On top of a servo motor, a terminal box must be closed by a part that also carries two angled M23 connectors. Take the midpoint between the connectors as datum, with y toward the gearbox. The connectors stand at x ±16.5 on flanges 25.7 mm square, each 3 mm thick with four M3 x 8 screws on a 19.8 mm square, and their leads need a 14 mm way through. Their barrels, 25 mm across, point toward -y with their axes 29 mm above the box's pad. The pad is flat, 62 mm wide, from y -30 to +22; its opening is 48 mm wide, from y -26 to +18, less a boss 9 mm wide that reaches in from the middle of the rear edge to y -21. M3 threads lie at (±27.5, 17.5) and, in the boss, at (0, -25.5). Plugs are pushed and pulled by hand. The motor stands indoors, and the maker needs 300 a year.

A flat lid does this job, laser-cut from aluminium 6061-T6, then drilled and tapped in a jig. It covers the whole pad, 62 x 52 mm, with 3 mm corners.

The connector screws need thread, and that sets the thickness. An M3 x 8 screw passes 3 mm of flange and has 5 mm left, which the 6 mm plate takes whole, so no nuts are needed inside the box. Both connectors can thus be fitted on the bench and the lid lowered with its leads.

Three screws hold it down through 3.4 mm holes. Two sit in front of the connector flanges. The third lies between the barrels, where 33 - 25 = 8 mm is open for a 5.5 mm head and its key. The plate is painted with the seats masked.

CAD program (build123d, mm):

```python
"""Socket plate. The lid of the terminal box; it goes on before the encoder and the cover at the motor's rear end, with both sockets and their leads."""

from build123d import *

BRAKE_HOUSING_Z = 255
COVER_Z = 307
MOTOR_SIDE = 62
LID_T = 6
LID_R = 3
LID_SCREW_X = 27.5
LID_SCREW_INSET = 4.5
SOCKET_X = 16.5
SOCKET_Z = 277
SOCKET_HOLES = 19.8
SOCKET_WAY_D = 14
CLEARANCE = {3: 3.4, 4: 4.5, 5: 5.5, 6: 6.6, 8: 9, 10: 10.5}


def corners(x, y):
    return [(x, y), (-x, y), (-x, -y), (x, -y)]


SOCKET_WAYS = [(side * SOCKET_X, 0) for side in (1, -1)]  # power, signal; on the socket plate, whose y runs toward the gearbox
SOCKET_SCREWS = [(middle + x, y) for middle, _ in SOCKET_WAYS for x, y in corners(SOCKET_HOLES / 2, SOCKET_HOLES / 2)]
LID_SCREWS = [(side * LID_SCREW_X, SOCKET_Z - BRAKE_HOUSING_Z - LID_SCREW_INSET) for side in (1, -1)] + [(0, SOCKET_Z - COVER_Z + LID_SCREW_INSET)]  # the last between the sockets' barrels


def lid_outline():
    with BuildSketch() as sketch:
        with Locations((0, SOCKET_Z - (BRAKE_HOUSING_Z + COVER_Z) / 2)):
            RectangleRounded(MOTOR_SIDE, COVER_Z - BRAKE_HOUSING_Z, LID_R)
        with Locations(*SOCKET_WAYS):
            Circle(SOCKET_WAY_D / 2, mode=Mode.SUBTRACT)
    return sketch.sketch


with BuildPart() as plate:
    extrude(lid_outline(), LID_T, dir=(0, 0, 1))
    with Locations(*SOCKET_SCREWS):
        Hole(3 / 2)  # M3
    with Locations(*LID_SCREWS):
        Hole(CLEARANCE[3] / 2)

result = plate.part
```
